Each folding arm of a farm drone swings on one pin, which must be removable for service.

Interfaces, from the middle of the joint along the pin's axis:

- Two fixed ears, from 10.1 to 19 mm on either side, with 6 mm holes.
- Between them, the arm's lug with two plain plastic bushes of 6 mm bore, each from 2 to 10 mm off the middle. The arm turns on these through 78°.

Worst load: somebody leans on the folded arm's tip with 100 N. The short stop turns this into 2.6 kN across the pin, shared equally by the two bushes.

The joint works outdoors in dew and fertiliser dust, without grease. The pin must not work its way out under vibration. Yearly need: 80.

Bending decides this pin. Each bush pushes with 1.3 kN, 8.55 mm from the middle of its ear. That makes 11.1 N m, or 535 MPa in a 5.96 mm shank. Ordinary soft stainless steel would bend. 420 stainless bar, sold tempered to a tensile strength of 800 MPa, yields at about 600. But 420 in this state is strong enough only, not rustproof enough: damp fertiliser salts pit it, and a pitted pin wears the bushes and sticks in the ears. So I use 17-4PH stainless bar, sold aged to condition H1150. It yields above 700 MPa, resists rust about as well as 304, and needs no heat treatment after turning.

The shank is 0.04 mm under the 6 mm holes, so it pushes in by hand and turns freely in the bushes. An 8.8 mm head, 2 mm thick, stops it at one ear. At the other end a groove 4 mm in diameter and 0.8 mm wide takes a standard snap-on retaining ring. It starts 38.1 mm from the head, so a 0.7 mm ring leaves 0.2 mm of play over the 38 mm across the ears. The groove lies outside the ears, where the pin carries no bending. A chamfered tip finds the holes.

The model, in build123d:

```python
"""Hinge pin, turned from 17-4PH stainless bar in condition H1150. The head's underside lies on z = 0, 19 mm from the middle of the joint, and the shank runs toward -z."""

from build123d import *

BLOCK_W = 38
PIN_D = 6
CLIP_GROOVE_D = 4


def turned(outline, mode=Mode.ADD):
    """Revolves an outline of (radius, z) about the z axis."""
    with BuildSketch(Plane.XZ) as section:
        Polygon(*outline, align=None)
    revolve(section.sketch, Axis.Z, mode=mode)


PIN_GROOVE_Z, PIN_GROOVE_W = -BLOCK_W - 0.1, 0.8
PIN_OUTLINE = [(PIN_D / 2 - 0.5, -BLOCK_W - 3), (PIN_D / 2 - 0.02, -BLOCK_W - 2.5), (PIN_D / 2 - 0.02, 0), (4.4, 0), (4.4, 1.6), (4, 2)]

with BuildPart() as pin:
    turned([(0, PIN_OUTLINE[0][1]), *PIN_OUTLINE, (0, PIN_OUTLINE[-1][1])])
    low = PIN_GROOVE_Z - PIN_GROOVE_W
    turned([(CLIP_GROOVE_D / 2, low), (PIN_D, low), (PIN_D, PIN_GROOVE_Z), (CLIP_GROOVE_D / 2, PIN_GROOVE_Z)], Mode.SUBTRACT)

result = pin.part
```
